This part carries everything in a robot hand's palm. Datum: wrist-face centre; x to wrist, y to back, z to thumb. Positions x/z, mm.

- Knuckles −136.5/26.3, −136.5/7, −136.5/−12.3, −135.5/−31.6, fanned 1, 0, −2.5, −3°. Finger bases, 13 wide, lie palm-side, 13–29 behind; M2.5 at 18, 25.5.
- Finger actuators 10.8 deep, 13.2 wide (7.8 from the axis toward the little finger, 5.4 toward the thumb; the little finger's is mirrored), axis y=6.3. Rear seats 82.9 behind knuckles, M2.5 at 88.5, thrust 100 N.
- Thumb bracket: M2 −69.2/21.5, −54.3/22.5. Actuator post: M2 −68/−30.5, −68/−24.5. Spring pin: Ø2.5, −83/−36.8.
- Wrist flange, x=−12: M4 at y/z 0/±13.5, −10.5/±8.8; Ø2 dowels −2.5/±7. M8 socket on the wrist's axis, reaching to x=−15.5, its leads behind it.
- Board, back: M2 −46.6/−0.7, −24.6/±20.1; plugs pass through the neck. Its heat pads, 8 × 11 × 1, lie on the neck at −17/±11.
- Back shell: M1.6 −119/33.5, −76/33.6, −119/−38.2, −76/−36.9. Palm shell: 2.2 mm screws −118/16.1, −118/−21.1, −16/±19.7.
- 78 N toward back at −208.5/7.
- Dry; 1,000 yearly.

The 78 N load bends the neck hardest, just where plugs need an opening. I mill the frame from 6061 plate on both sides, since bays, registers and screw seats must lie true to each other.

The tray is 9 mm thick, from y −4 to 5. Each actuator gets a 13.8 mm wide bay, with a floor at y −1 under its rear seat, so the seat's foot can push its thrust into a wall. Shallow registers, 0.6 mm deep, locate the finger bases, the thumb bracket and the post.

At the neck the plate opens into a window between two rails. They run down to y −8.5, which makes them 12.7 mm deep. At their weakest section, 78 N × 168 mm over about 210 mm³ gives 62 MPa. The tray is a little weaker at the rear seats, near x −55, where the bays leave few ribs: 78 N × 153.5 mm over about 175 mm³ gives 68 MPa. 6061-T6 yields at about 276 MPa, so both hold. The feet go down to y −14 to take both rows of M4 threads.

Base, bracket and post screws are countersunk from the back, so they can be reached with the palm shell on. The part is left bare.

The model, in CadQuery:

```python
"""Palm frame."""

import math
import cadquery as cq


def polar(radius, angle, about=(0, 0)):
    return (about[0] + radius * math.cos(math.radians(angle)), about[1] + radius * math.sin(math.radians(angle)))


def behind(point, span, y):
    """The place at that y which lies span behind the point."""
    return (point[0] - math.sqrt(span**2 - (y - point[1]) ** 2), y)


PIVOT_D = 2.5
PIN_D = 2
EYE_PLAY = 0.05  # the holes for the flange's dowels are so much over the nominal size
END_PLAY = 0.05
MILL_R = 1.6
CLEARANCE_HOLE = {1.6: 1.8, 2: 2.2, 2.2: 2.4, 2.5: 2.7, 4: 4.5}
PITCH = {1.6: 0.35, 2: 0.4, 2.5: 0.45, 3: 0.5, 4: 0.7}
SUNK_HEAD = 2.24  # ISO 10642 head diameter over thread diameter
INLINE_LENGTH = 71.7
FOLDED_LENGTH = 44.7
FOLDED_EYE_HALF = 1.5
BEARING_W = 3
ROD_END_REACH = 4.2
SHIM_T = 0.3  # a shim under the end piece of each actuator's rod
ROD_REACH = SHIM_T + ROD_END_REACH
FINGER_ROD_OUT = 0.3
SWING_ROD_OUT = 0.4
FINGERS = {"index": (-136.5, 26.3, 1), "middle": (-136.5, 7, 0), "ring": (-136.5, -12.3, -2.5), "little": (-135.5, -31.6, -3)}  # knuckle x, z, fan
SERVO_ROLL = {"index": 1, "middle": 1, "ring": 1, "little": -1}  # the servos lie on their sides, rolled a quarter turn
CRANK_R = 11.6  # from the knuckle to the pin that the actuator's rod pushes
CRANK_PIN = polar(CRANK_R, -124)
SERVO_HEIGHT = 6.3
SERVO_PIVOT = behind(CRANK_PIN, INLINE_LENGTH + FINGER_ROD_OUT + ROD_REACH, -SERVO_HEIGHT)
BASE_HALF, BASE_FACE, BASE_WALL, BASE_FOOT = 6.5, -10, 3, (-29, 7.6)
BASE_SCREWS, BASE_SCREW_D = [(-18, 0), (-25.5, 0)], 2.5  # driven from the back, under the servo's nose
SEAT_R = 7.2
SEAT_T = 4.5
SEAT_FOOT = -8.3
SEAT_FOOT_HALF = 2.5
SEAT_SCREWS = [(-5.6, 0)]
SWING_AXIS = (-60, -17, 20.5)
SWING_RANGE = 75
SWING_LEVER_R = 7.5
SWING_PLANE = -59.3
SWING_PIN = polar(SWING_LEVER_R, -SWING_RANGE / 2, SWING_AXIS[1:])
SWING_SERVO_EYE = behind(SWING_PIN[::-1], FOLDED_LENGTH + SWING_ROD_OUT + ROD_REACH, -11)[::-1]
SWING_ANCHOR = (-83, -8, -36.8)
BRACKET_R = 4.5
BRACKET_FOOT = (-71.6, -52)
BRACKET_SCREWS = [(-69.2, 21.5), (-54.3, 22.5)]
POST_SCREWS = [(-68, -30.5), (-68, -24.5)]
POST_FOOT = (-71, -65.1, -22)
POST_R = 2.6
EYE_SEAT = FOLDED_EYE_HALF + END_PLAY
SHELL_FRONT = -127
BACK_SCREWS = [(-119, 33.5), (-76, 33.6), (-119, -38.2), (-76, -36.9)]
PALM_SCREW_RECESS = 4.5
PALM_SCREWS = [(-118, 16.1), (-118, -21.1)]
NECK_SCREWS = [(-16, 19.7), (-16, -19.7)]
NECK_SCREW_SEAT = 2.2
FLANGE_LENGTH = 12
FLANGE_SCREWS = [(y, side * z) for y, z in ((0, 13.5), (-10.5, 8.8)) for side in (1, -1)]  # y, z: two rows; the rated 15.4 N m pulls 0.6 kN on a screw with 2.5 kN of preload
FLANGE_SCREW_D, FLANGE_DOWELS = 4, [(-2.5, 7), (-2.5, -7)]
SOCKET_NOTCH = 4.6
FRAME_PALM, FRAME_BACK, FRAME_NECK, FRAME_END = -4, 5, 4.2, -FLANGE_LENGTH
RAIL_LEVEL, FOOT_LEVEL, FOOT_HALF, FOOT_FRONT = -8.5, -14, 13, -21  # the neck's rails and feet stand out on the palm side
RAIL_PLANS = [[(0, 0), (0, 23.6), (-50, 23.6, 1), (-50, 16, 1), (-30, 16), (-30, 0)], [(0, 0), (-38, 0), (-38, -21.8, 2.1), (-53, -21.8, 1), (-53, -24.8, 1), (0, -24.8)]]
FRAME_STEP, BAY_WINDOW, BAY_WINDOW_REAR = -47, (-35, -4.6, 7, 3), {"index": -62, "middle": -76, "ring": -76, "little": -62}
FRAME_WINDOW = [(-42.6, -17.6, 2.2), (FOOT_FRONT, -17.6, 2.2), (FOOT_FRONT, 17.6, 2.2), (-28, 17.6, 6), (-35, 20, 6), (-42.6, 20, 2.2)]  # every plug passes through it
BAY, BAY_STEP, BAY_FLOOR, NOSE_FLOOR, REGISTER = (-5.7, 8.1), -33, -1, 0.6, 0.6
TIE_HOLE, TIE_HOLE_D = (-34.5, -2, 24.3), 3  # through the rail's neutral axis, for the tie that holds the thumb's lead
RIB_FRONT = -109  # the tray's ribs end here
RIB_CHAMFER, RIB_CHAMFER_ENDS, RIB_CHAMFER_R = 0.8, (9.5, 17.5), 1.5  # clears the servo's cable outlet, which dips as the finger shuts; its ends are from the rear bearing
BOARD_SCREWS = [(-46.6, -0.7), (-24.6, -20.1), (-24.6, 20.1)]


def at_x(x):
    """Sketch coordinates y, z; it extrudes toward +x."""
    return cq.Workplane("YZ", origin=(x, 0, 0))


def at_y(y):
    """Sketch coordinates x, z; it extrudes toward -y."""
    return cq.Workplane("XZ", origin=(0, y, 0))


def outline(plane, *corners):
    """A polygon on the plane through corners (x, y) or (x, y, radius)."""
    points, ends = [cq.Vector(*c[:2]) for c in corners], []
    for k, corner in enumerate(corners):
        p = points[k]
        if len(corner) < 3 or not corner[2]:
            ends.append((p, None, p))
            continue
        a, b = (points[k - 1] - p).normalized(), (points[(k + 1) % len(points)] - p).normalized()
        half = math.acos(a.dot(b)) / 2
        run = corner[2] / math.tan(half)
        ends.append((p + a * run, p + (a + b).normalized() * (corner[2] * (1 / math.sin(half) - 1)), p + b * run))
    path = plane.moveTo(ends[0][0].x, ends[0][0].y)
    for k, (start, middle, end) in enumerate(ends):
        if k:
            path = path.lineTo(start.x, start.y)
        if middle is not None:
            path = path.threePointArc(middle, end)
    return path.close()


def rect(plane, x0, x1, y0, y1, radius=0):
    return outline(plane, (x0, y0, radius), (x1, y0, radius), (x1, y1, radius), (x0, y1, radius))


def along_finger(name, y):
    """Sketch coordinates along the finger and across it, at that y."""
    x, z, fan = FINGERS[name]
    return at_y(y).transformed(rotate=(0, 0, 180 - fan), offset=(x, z, 0))


def in_plan(spots, shift=0):
    places = [along_finger(name, 0).plane.toWorldCoords((x + shift, z)) for name in FINGERS for x, z in spots]
    return [(place.x, place.z) for place in places]


def facing(part, spots, y):
    """Hole positions (x, z) on the part's face at y that looks along +y."""
    return part.copyWorkplane(cq.Workplane("ZX", origin=(0, y, 0))).pushPoints([(z, x) for x, z in spots])


def tapped(part, spots, y, d, depth):
    """Blind threads below the face at y, drilled two pitches deeper."""
    part = facing(part, spots, y).hole(d, depth)
    return facing(part, spots, y).hole(d - PITCH[d], depth + 2 * PITCH[d])


def frame_plan(plane):
    edge = BASE_FACE - BASE_WALL
    front = in_plan([(edge, -8.6), (edge, 8.6)])
    return outline(plane, *front, (-119, -39.9, 4), (-76, -39.6, 20), (-51, -36, 2), (-39, -24, 6), (FRAME_END, -23), (FRAME_END, 23), (-39.8, 24.5, 6), (-50.5, 33.6, 2), (-76, 35.2, 20), (-119, 35.3, 4))


def palm_frame_blank():
    # A milled tray with a bay for each finger's servo
    seat, z, register = SERVO_PIVOT[0], SWING_AXIS[2], FRAME_PALM - -REGISTER
    seat_bay = (seat - SEAT_T - 0.4, seat + BEARING_W / 2 + 2)
    frame = frame_plan(at_y(FRAME_BACK)).extrude(FRAME_BACK - FRAME_PALM)
    for rail in RAIL_PLANS:
        height = FRAME_PALM - RAIL_LEVEL
        frame = frame.union(frame_plan(at_y(FRAME_PALM)).extrude(height).intersect(outline(at_y(FRAME_PALM), *rail).extrude(height)))
    frame = frame.union(rect(at_y(RAIL_LEVEL), FOOT_FRONT, FRAME_END, -FOOT_HALF, FOOT_HALF).extrude(RAIL_LEVEL - FOOT_LEVEL))
    frame = frame.cut(rect(at_y(FRAME_BACK), FRAME_STEP, 0, -50, 50).extrude(FRAME_BACK - FRAME_NECK))
    frame = frame.union(at_y(FRAME_BACK).pushPoints(BOARD_SCREWS).circle(2.2).extrude(FRAME_BACK - FRAME_NECK))
    for name, roll in SERVO_ROLL.items():
        walls, (front, *sides, corner) = [roll * v for v in BAY], BAY_WINDOW
        frame = frame.cut(rect(along_finger(name, NOSE_FLOOR), BAY_STEP - 5, 0, *walls).extrude(-10))
        for bay in ((seat, BAY_STEP, *walls), (*seat_bay, -SEAT_R - 0.1, SEAT_R + 0.1),
                    (seat + SEAT_FOOT, seat, -SEAT_FOOT_HALF - MILL_R, SEAT_FOOT_HALF + MILL_R)):
            frame = frame.cut(rect(along_finger(name, BAY_FLOOR), *bay, MILL_R).extrude(-10))
        frame = frame.cut(rect(along_finger(name, 0), BAY_WINDOW_REAR[name], front, *(roll * v for v in sides), corner).extrude(10))
        # The rib's chamfer runs out in a cone at each end
        start, end = RIB_CHAMFER_ENDS
        middle = (seat + (start + end) / 2, roll * (BAY[1] + RIB_CHAMFER - RIB_CHAMFER_R))
        frame = frame.cut(along_finger(name, FRAME_BACK).pushPoints([middle]).slot2D(end - start + 2 * RIB_CHAMFER_R, 2 * RIB_CHAMFER_R).extrude(1, taper=45))
    frame = frame.cut(rect(along_finger("middle", BAY_FLOOR), *seat_bay, 0, 2 * SEAT_R).extrude(-10))  # no rib between the two seats that stand closest
    frame = frame.cut(rect(at_y(NOSE_FLOOR), SHELL_FRONT, RIB_FRONT, FINGERS["little"][1], FINGERS["index"][1]).extrude(-10))
    for name, side in (("index", -1), ("little", 1)):
        frame = frame.cut(rect(along_finger(name, BAY_FLOOR), seat + SEAT_FOOT, seat, 0, side * 2 * SEAT_R).extrude(-10))
    for name in FINGERS:
        frame = frame.cut(rect(along_finger(name, register), BASE_FOOT[0] - 2, 0, -BASE_HALF - END_PLAY, BASE_HALF + END_PLAY, MILL_R).extrude(2))
    for x0, x1, z0, z1 in ((*BRACKET_FOOT, z - BRACKET_R, z + BRACKET_R), (POST_FOOT[0], SWING_PLANE - EYE_SEAT, SWING_SERVO_EYE[1] - POST_R, POST_FOOT[2])):
        # SWING_SERVO_EYE holds y, z
        frame = frame.cut(rect(at_y(register), x0 - MILL_R, x1 + MILL_R, z0 - END_PLAY, z1 + END_PLAY, MILL_R).extrude(2))
    for window in (outline(at_y(FRAME_BACK), *FRAME_WINDOW), rect(at_y(FRAME_BACK), -30, 0, -SOCKET_NOTCH, SOCKET_NOTCH)):
        frame = frame.cut(window.extrude(FRAME_BACK - FOOT_LEVEL))
    return frame


frame = palm_frame_blank()
frame = facing(frame, in_plan(SEAT_SCREWS, SERVO_PIVOT[0]), FRAME_BACK).hole(BASE_SCREW_D)
frame = facing(frame, in_plan(BASE_SCREWS), NOSE_FLOOR).cskHole(CLEARANCE_HOLE[BASE_SCREW_D], SUNK_HEAD * BASE_SCREW_D, 90, 6)
frame = facing(frame, [SWING_ANCHOR[::2]], FRAME_BACK).hole(PIVOT_D)
for spots, d, depth in ((BOARD_SCREWS, 2, 5), (BACK_SCREWS, 1.6, 5.5)):
    frame = tapped(frame, spots, FRAME_BACK, d, depth)
for spots, seat in ((PALM_SCREWS, BAY_FLOOR), (NECK_SCREWS, NECK_SCREW_SEAT)):
    frame = facing(frame, spots, FRAME_BACK).cboreHole(CLEARANCE_HOLE[2.2], PALM_SCREW_RECESS, FRAME_BACK - seat)
frame = facing(frame, BRACKET_SCREWS + POST_SCREWS, BAY_FLOOR).cskHole(CLEARANCE_HOLE[2], SUNK_HEAD * 2, 90, 4)
for spots, d in ((FLANGE_SCREWS, FLANGE_SCREW_D), (FLANGE_DOWELS, PIN_D + EYE_PLAY)):
    frame = frame.copyWorkplane(at_x(FRAME_END)).pushPoints(spots).hole(d, FRAME_END - FOOT_FRONT + 1)
frame = frame.copyWorkplane(cq.Workplane("XY", origin=TIE_HOLE)).pushPoints([(0, 0)]).hole(TIE_HOLE_D, 6)

result = frame
```
